I need the glossy right end of a battery module's snap-on front, as a frame for the badge and a ground for a label. It is used indoors, near 48 V wiring. Millimetres from the middle of the whole front's face: x right, z up, y back.

- Grille part: ends at x 69. Its carrier lies behind, as far as x 190, 81.1 high at y 32 with 2° draft, front y 9.5, 3.3 holes at x 160/180, z ±27.
- Badge: 74 square, flush, middle x 113.5; prised out by a fingernail at its left edge or, turned a quarter, its lower edge.
- Label: 54 x 80, middle x 179.5.
- Latch: seat y 9.5, screws x 204, z ±10; its 31 high paddle passes the side at y 14 to 29.
- Steel case: 432 x 85.5, front edge y 32, with a 5.8 x 5.4 locating hole at x 205, z 33.5.

Rack opening: 450 x 88.9. Yearly: 4,000.

The gloss comes straight from a polished mould, so this end of the front is an injection moulding. PC-ABS V0 is chosen because live wiring is near. The 2.5 mm skin has 2° of draft outside, and it slips over the carrier with 0.2 mm a side. A 0.3 mm seam parts it from the grille.

Four bosses behind the face take the carrier's screws from the rear. They all stand behind the label, which hides any sink marks.

The badge window is 76 mm square, which leaves 1 mm round the badge, and has a 0.8 mm bevel. Fingernail notches 21 mm long widen it by 1.8 mm at the left and lower edges, one for each way the badge can sit.

Two more bosses carry the latch. The side wall is notched 54 mm high, open to the rear, so a finger reaches the paddle and the mould needs no slide there.

A pointed cross-shaped peg, about 5.1 mm wide where it passes the steel, locates this end in its hole.

The webs beside the peg and under the latch run on past the label's edge at x 206.5. At the 2 mm of the peg's other arms, 80% of the skin, they would leave sink marks in the open gloss. So they and the peg's outer arm are 1.25 mm thick at the root, half the skin.

The model, in CadQuery:

```python
"""Gloss panel."""

from math import radians, tan
import cadquery as cq

FRONT = 32  # where the steel begins
BEZEL_W, BEZEL_H, CORNER, DRAFT, SKIN = 433, 86.5, 10, 2, 2.5
SEAM_X = 69
INSERT_X = 113.5
WINDOW = 76
BEVEL = 0.8
PRY = 21
NOTCH_Y = 12
NOTCH_H = 54
SEAT = 9.5  # depth of the bosses, of the carrier behind the gloss panel and of the insert
CARRIER_SCREWS = [(x, z) for x in (160, 180) for z in (-27, 27)]
LATCH_X, LATCH_Z = 204, 10  # its screws
PEG_X, PEG_Z, PEG, PEG_L = 205, 33.5, (5.6, 2), 11
WEB = SKIN / 2  # root of the webs and of the peg's outer arm, against sink marks beside the label


def on_rear(x, z, y):
    """A workplane that faces backward."""
    return cq.Workplane(cq.Plane(origin=(x, y, z), xDir=(1, 0, 0), normal=(0, 1, 0)))


def rounded(width, height, radius):
    return cq.Sketch().rect(width, height).vertices().fillet(radius)


def bezel_form(inset=0):
    """The bezel's drafted outside, or what lies inset from it, from its face back to the steel."""
    return (
        cq.Workplane("XZ", origin=(0, FRONT, 0))
        .rect(BEZEL_W - 2 * inset, BEZEL_H - 2 * inset)
        .extrude(FRONT - inset, taper=DRAFT)
        .edges("|Z")
        .edges("<Y")
        .fillet(CORNER - inset)
        .edges()
        .filter(lambda e: e.Center().y < FRONT - 1 and abs(e.Center().z) > 1)
        .fillet(0.8 if inset else 0.4)
    )


def bosses(body, points):
    for x, z in points:
        body = body.union(
            cq.Workplane(obj=cq.Solid.makeCone(3, 2.9, SEAT - SKIN, cq.Vector(x, SKIN, z), cq.Vector(0, 1, 0)))
        )
    for x, z in points:
        body = body.cut(on_rear(x, z, 1.8).circle(2.3 / 2).extrude(2 * (SEAT - 1.8)))
    return body


def bezel_end(seam):
    """The shell from the seam to one end, with the latch's notch and bosses, and a peg for the frame."""
    # under the latch's foot, and from the peg to the end wall
    webs = (
        on_rear(PEG_X + 4, 0, SKIN)
        .rect(16, WEB)
        .extrude(SEAT - SKIN, taper=0.5)
        .union(on_rear(PEG_X + 4, PEG_Z, SKIN).rect(16, WEB).extrude(FRONT - 0.5 - SKIN, taper=0.5))
        .intersect(bezel_form(1))
    )

    # a pointed cross, which finds its hole from 2 off
    length = FRONT + PEG_L - SKIN
    a, b, c = PEG[0] / 2, PEG[1] / 2, WEB / 2
    cross = [
        (a, -c), (a, c), (b, c), (b, a), (-b, a), (-b, b),
        (-a, b), (-a, -b), (-b, -b), (-b, -a), (b, -a), (b, -c),
    ]
    point = cq.Solid.makeCone(
        0.5 + length * tan(radians(25)), 0.5, length, cq.Vector(PEG_X, SKIN, PEG_Z), cq.Vector(0, 1, 0)
    )
    peg = (
        on_rear(PEG_X, PEG_Z, SKIN)
        .polyline(cross)
        .close()
        .extrude(length, taper=0.5)
        .intersect(cq.Workplane(obj=point))
    )

    span = (  # cut ends are drafted too
        cq.Workplane("XY")
        .box(BEZEL_W - seam, 3 * FRONT, 2 * BEZEL_H)
        .rotate((0, 0, 0), (0, 0, 1), -0.6)
        .translate(((seam + BEZEL_W) / 2, 0, 0))
    )
    notch = (
        cq.Workplane("XZ", origin=(BEZEL_W / 2, FRONT, 0))
        .rect(10, NOTCH_H)
        .extrude(FRONT - NOTCH_Y, taper=1)
    )
    body = bezel_form().cut(bezel_form(SKIN)).intersect(span).cut(notch).union(webs).union(peg)
    return bosses(body, [(LATCH_X, z) for z in (-LATCH_Z, LATCH_Z)])


panel = bosses(bezel_end(SEAM_X + 0.3), CARRIER_SCREWS)

window = on_rear(INSERT_X, 0, 0).placeSketch(rounded(WINDOW, WINDOW, 3.5)).extrude(SKIN)
# fingernail notches
side_notch = on_rear(INSERT_X - WINDOW / 2, 0, 0).placeSketch(rounded(3.6, PRY, 1)).extrude(SKIN)
lower_notch = on_rear(INSERT_X, -WINDOW / 2, 0).placeSketch(rounded(PRY, 3.6, 1)).extrude(SKIN)
# the bevel round the window
bevel = (
    on_rear(INSERT_X, 0, 0)
    .placeSketch(rounded(WINDOW + 2 * BEVEL, WINDOW + 2 * BEVEL, 3.5 + BEVEL))
    .extrude(SKIN, taper=45)
)

result = panel.cut(window.union(side_notch).union(lower_notch)).cut(bevel)
```
